At the base of a palletizing robot, a motor pinion must drive three reducer gears round a fixed cable tube. Design the rotating piece between them. Heights start at the lower end of its lower bearing.

- Tube: 60 mm outside, running right through.
- Bearings: two of 70 x 90 x 10, at 0 to 10 mm and 81 to 91 mm. The lower one sits in the reducer, whose top is at 11 mm.
- Reducer gears: 33 teeth, module 1.75, 14 to 24 mm high, centres 70.875 mm from the axis.
- Pinion: 24 teeth, module 1.75, 60 to 78 mm high, centre 105 mm from the axis.
- Housing: 180 mm free diameter at the pinion's height.

It turns at up to 750 rpm with 67 N m peak, reversing, in grease. We build 300 robots a year with one each.

The two centre distances settle the teeth: 48 for the reducer gears and 96 for the pinion, both module 1.75. I make both rims in one piece, so that no joint between them has to carry the reversing torque.

The piece is turned from hollow 16MnCr5 bar, hobbed on both rims and case-hardened. Its two 70 mm journals are ground in one holding, which keeps them in line.

The bore is 63 mm and clears the fixed tube by 1.5 mm all round. Between the rims the neck is 77 mm, with a 7 mm wall. That is below the small rim's 79.6 mm root, so the hob runs free.

The small rim is 12 mm wide and overlaps its gears by 1 mm at each end; the large one is 16 mm, inside the pinion's 18 mm. Eight 25 mm holes take about 0.5 kg out of the large rim's web and leave some 9 mm of metal under the teeth.

CAD program (build123d, mm):

```python
"""Centre gear. Here z counts from the robot's floor: the lower end of the lower bearing, the brief's 0, lies at z = 185."""

import math
from collections import namedtuple
from functools import cache
from build123d import *

def sin(angle):
    return math.sin(math.radians(angle))


def cos(angle):
    return math.cos(math.radians(angle))


def tan(angle):
    return math.tan(math.radians(angle))


def polar(r, angle, about=(0, 0)):
    return (about[0] + r * cos(angle), about[1] + r * sin(angle))


def ring(count, d, first=0, about=(0, 0)):
    return [polar(d / 2, first + 360 * k / count, about) for k in range(count)]


LEAD = 0.8
BALL_GRIP = 0.015
Gear = namedtuple("Gear", "module teeth shift z0 z1")
BACKLASH = 0.05  # of a module, off each gear
TOOTH_LEAD = 1
CENTRE_SMALL, CENTRE_LARGE = Gear(1.75, 48, 0, 198, 210), Gear(1.75, 96, 0, 246, 262)
Ring = namedtuple("Ring", "bore d w")
CENTRE_BEARING = Ring(70, 90, 10)
CENTRE_BORE, CENTRE_NECK, CENTRE_Z, CENTRE_HOLES, CENTRE_HOLE_D = 63, 77, (185, 276), ring(8, 120, 22.5), 25


def on_z(spots, z, out):
    return [Location(Plane((a, b, z), x_dir=(1, 0, 0), z_dir=(0, 0, out))) for a, b in spots]


def turned(profile, corner=0):
    """A solid of revolution about z, from (r, z) points; corner rounds those that lie off the axis."""
    with BuildPart() as part:
        with BuildSketch(Plane.XZ) as section:
            with BuildLine():
                Polyline(*profile, close=True)
            make_face()
            if corner:
                fillet([v for v in section.vertices() if v.X > 0], corner)
        revolve(axis=Axis.Z)
    return part.part


@cache
def bore(d, depth, lead=0, over=0):
    """A flat-bottomed bore down from z = 0, with a lead-in; over also clears what stands above."""
    r = d / 2
    mouth = [(r + lead, over)] * bool(over) + [(r + lead, 0)] * bool(lead or not over) + [(r, -lead)] * bool(lead)
    return turned([(0, over), *mouth, (r, -depth), (0, -depth)])


def cut(tool, places):
    """Takes a tool's shape out of the piece being built, at each place."""
    with Locations(*places):
        add(tool, mode=Mode.SUBTRACT)


def spur(gear, over=0):
    """An involute spur gear, 20 degrees, with a tooth on +x; over lengthens the teeth."""
    m, n = gear.module, gear.teeth
    pitch = m * n / 2
    base, tip, root = pitch * cos(20), pitch + m * (1 + gear.shift) + over, pitch - m * (1.25 - gear.shift)
    roll = lambda r: math.degrees(math.tan(a := math.acos(min(base / r, 1))) - a)
    half = lambda r: math.degrees(m * (math.pi / 2 + 2 * gear.shift * tan(20) - BACKLASH) / 2 / pitch) + roll(pitch) - roll(r)
    low = root + 0.15 * m
    flank = [(r, half(r)) for r in (low + (tip - low) * k / 4 for k in range(5))]
    foot = min(flank[0][1] + math.degrees(0.15 * m / root), 170 / n)
    edges = []
    for a in (360 * k / n for k in range(n)):
        edges.append(Edge.make_line(polar(root, a - foot), polar(low, a - flank[0][1])))
        edges.append(Edge.make_spline([polar(r, a - h) for r, h in flank]))
        edges.append(Edge.make_three_point_arc(*(polar(tip, a + t * flank[-1][1]) for t in (-1, 0, 1))))
        edges.append(Edge.make_spline([polar(r, a + h) for r, h in reversed(flank)]))
        edges.append(Edge.make_line(polar(low, a + flank[0][1]), polar(root, a + foot)))
        edges.append(Edge.make_three_point_arc(polar(root, a + foot), polar(root, a + 180 / n), polar(root, a + 360 / n - foot)))
    return Solid.extrude(Pos(0, 0, gear.z0) * Face(Wire(edges)), (0, 0, gear.z1 - gear.z0))


def tip_d(gear):
    return gear.module * (gear.teeth + 2 + 2 * gear.shift)


def cut_teeth(gear):
    with BuildPart() as gaps:
        with Locations((0, 0, gear.z0 - 1)):
            Cylinder(tip_d(gear) / 2 + 1, gear.z1 - gear.z0 + 2, align=(Align.CENTER, Align.CENTER, Align.MIN))
        add(spur(gear._replace(z0=gear.z0 - 1, z1=gear.z1 + 1), 0.2), mode=Mode.SUBTRACT)
    add(gaps.part, mode=Mode.SUBTRACT)


CENTRE_JOURNAL = CENTRE_BEARING.bore + BALL_GRIP


def centre_gear_section():
    (low, high), r, neck = CENTRE_Z, CENTRE_JOURNAL / 2, CENTRE_NECK / 2
    rims = [(neck, CENTRE_SMALL.z0 - 1), (neck + 1, CENTRE_SMALL.z0), (tip_d(CENTRE_SMALL) / 2 - TOOTH_LEAD, CENTRE_SMALL.z0), (tip_d(CENTRE_SMALL) / 2, CENTRE_SMALL.z0 + TOOTH_LEAD),
            (tip_d(CENTRE_SMALL) / 2, CENTRE_SMALL.z1), (neck + 1, CENTRE_SMALL.z1), (neck, CENTRE_SMALL.z1 + 1), (neck, CENTRE_LARGE.z0 - 1), (neck + 1, CENTRE_LARGE.z0),
            (tip_d(CENTRE_LARGE) / 2, CENTRE_LARGE.z0), (tip_d(CENTRE_LARGE) / 2, CENTRE_LARGE.z1), (neck + 1, CENTRE_LARGE.z1), (neck, CENTRE_LARGE.z1 + 1)]
    return [(r - LEAD, low), (r, low + LEAD), (r, low + CENTRE_BEARING.w), (neck, low + CENTRE_BEARING.w), *rims,
            (neck, high - CENTRE_BEARING.w), (r, high - CENTRE_BEARING.w), (r, high - LEAD), (r - LEAD, high)]


with BuildPart() as gear:
    add(turned(centre_gear_section() + [(CENTRE_BORE / 2, z) for z in CENTRE_Z[::-1]]))
    cut_teeth(CENTRE_SMALL)
    cut_teeth(CENTRE_LARGE)
    cut(bore(CENTRE_HOLE_D, 20), on_z(CENTRE_HOLES, CENTRE_LARGE.z1, 1))

result = gear.part
```
